Two pedestals carry the rocking arms of a meat chopper. This part lies directly under the 2 mm deck and ties them to the frame.

Coordinates are x, y from the cabinet's centre. M10 bolts come down at (116,-63.5), (116,6.5), (90,44.5) and (90,114.5), and reach 9 mm below the deck sheet. An M5 screw comes down at (93,-120). From below, an M6 screw holds a cable clip at (84,-138).

The part is welded onto two upright box columns, 60 mm in x by 40 mm in y, centred at (103,-39.4) and (103,118.4). A 40 mm box beam runs from each column toward -x, its top level with the column's.

A bone under a blade lifts one pedestal with up to 4.5 kN, which its two bolts share unevenly: at most 3.2 kN at (90,114.5), 2.9 kN at (116,6.5) and 2.3 kN at (90,44.5). The space is mostly dry. Yearly need: 200.

The pull comes up through bolts that partly miss the columns, so the part works as a short beam between them. The worst bolt is at y 44.5, in a gap of 118 mm between column faces. Its 2.3 kN gives 2,300 x 64 x 54 / 118 = 67 N·m. A plate 115 mm wide and 10 mm thick, less one 10 mm hole, sees about 38 MPa. Ten millimetres also takes the full 9 mm of bolt.

It is laser-cut from S235, 115 x 300 mm with 5 mm corners. That leaves at least 11 mm of plate beyond each column's faces for the weld, and covers the beams' ends. One hole spoils this: the M10 at (116,-63.5) reaches 0.9 mm over the column's wall, right in the path of the weld. That weld is left out from x 106 to 126; the tap then only grazes the 4 mm wall. All six holes are left out of the laser's cut, and are drilled and tapped after welding, so that weld distortion does not move them from the pedestals. The model shows the finished plate with its holes, so the laser is given the outline alone; the gap in the weld is a note in the program. It is painted with the frame.

CAD program (CadQuery, mm):

```python
"""Pedestal plate."""

import cadquery as cq

SIDES = (-1, 1)
SHEET_SCREW = 5
THICK_T = 10
PLATE_R = 5
PEDESTAL_PLATE_X, PEDESTAL_PLATE_W = (45, 160), 300
HIGH_CLIP_AT = (84, -138)
ARMS = {"left": (116, 0, 6), "right": (90, 108, 20)}      # pivot x, y, and the bend toward the left
ARM_T = 10
BOSS_L = 43
BOSS_GAP = 2
FOOT_BOLTS = 70
BUST_Y = 85
TORSO_HALF = 182
LEFT_RAIL_SCREW_X = (93, 527)
RAIL_SCREW_OUT = 23
LEFT_RAIL_Y = BUST_Y - TORSO_HALF
LEFT_RAIL_SCREWS = [(x, LEFT_RAIL_Y - RAIL_SCREW_OUT) for x in LEFT_RAIL_SCREW_X]
PEDESTAL_Y = {side: y - ARM_T / 2 - BOSS_GAP - BOSS_L / 2 for side, (x, y, bend) in ARMS.items()}
PEDESTAL_BOLTS = [(ARMS[side][0], y + s * FOOT_BOLTS / 2) for side, y in PEDESTAL_Y.items() for s in SIDES]


def plate_outline(span, width, y=0):
    return (
        cq.Sketch()
        .push([(sum(span) / 2, y)])
        .rect(span[1] - span[0], width)
        .reset()
        .vertices()
        .fillet(PLATE_R)
        .reset()
    )


# Drilled and tapped after welding; beside the first, the column's weld is left out from x 106 to 126
PEDESTAL_PLATE_TAPS = [*((x, y, 10) for x, y in PEDESTAL_BOLTS), (*LEFT_RAIL_SCREWS[0], SHEET_SCREW), (*HIGH_CLIP_AT, 6)]
outline = plate_outline(PEDESTAL_PLATE_X, PEDESTAL_PLATE_W)      # all that the laser cuts
thickness = THICK_T
taps = PEDESTAL_PLATE_TAPS

plate = cq.Workplane("XY").placeSketch(outline).extrude(thickness)
for x, y, thread in taps:
    plate = plate.moveTo(x, y).circle(thread / 2).cutBlind(thickness)

result = plate
```
